- Job: join a ball cup to the end of a front suspension arm on a small model car, so that the arm's length can be set by 1 mm in or out.
- Datum: the arm's end face. The arm has a reamed bore, 2.0 mm across and 6.5 mm deep.
- An M1.6 screw presses on the rod from the side, 2.9 mm inside the arm.
- The nylon cup has an M1.6 thread 4 mm deep. At the middle setting its end lies 1.2 mm outside the arm, and its ball's centre 6.5 mm further out.
- Worst load: 7 N across the ball.
- The setting must slide without rattle.
- Yearly need: 1,200.

The load bends the rod most where it enters the cup. There 7 N acts at 6.5 mm on a thread root of about 1.15 mm: 45.5 / 0.147 = 310 MPa. That calls for 42CrMo4 bar, already hardened and tempered, and nickel-plated after turning.

The shank is ground to 1.96 mm, for 0.04 mm of play in the bore. It is 5.7 mm long, with 5.35 mm inside the arm at the middle setting. Slid in by 1 mm it still clears the bottom of the bore; slid out by 1 mm it reaches 1.45 mm past the clamp screw's centre.

The M1.6 end is 4.3 mm long: 0.85 mm of run-out stays outside the cup and 3.45 mm of thread goes in. The run-out keeps the full diameter, since a relief groove would weaken the rod beside its most loaded section. Both ends are turned close to the chuck, because so thin a rod bends under the tool.

CAD program (CadQuery, mm):

```python
"""Arm rod. The origin is at the shoulder between shank and M1.6 end, 0.35 mm outside the arm's end face at the middle setting; +z points to the cup."""

import cadquery as cq

M16 = 1.6
PITCH = 0.35
RELIEF = 0.85  # length of the groove or plain run-out between a cut thread and its shoulder
LEAD_IN = 0.2
CUP_GRIP = 3.45
ROD_THREAD = CUP_GRIP + RELIEF
ROD = 1.96
ARM_ROD_LENGTH = 5.7


def rod_end():
    """The profile of an end for a cup. Its thread runs out in the full diameter, since a groove would weaken it."""
    flank = 0.65 * PITCH
    return [(M16 / 2, 0), (M16 / 2, ROD_THREAD - flank), (M16 / 2 - flank, ROD_THREAD), (0, ROD_THREAD)]


def make_arm_rod():
    return (
        cq.Workplane("XZ")
        .polyline([(0, -ARM_ROD_LENGTH), (ROD / 2 - LEAD_IN, -ARM_ROD_LENGTH), (ROD / 2, LEAD_IN - ARM_ROD_LENGTH), (ROD / 2, 0), *rod_end()])
        .close()
        .revolve(360, (0, 0), (0, 1))
    )


result = make_arm_rod()
```
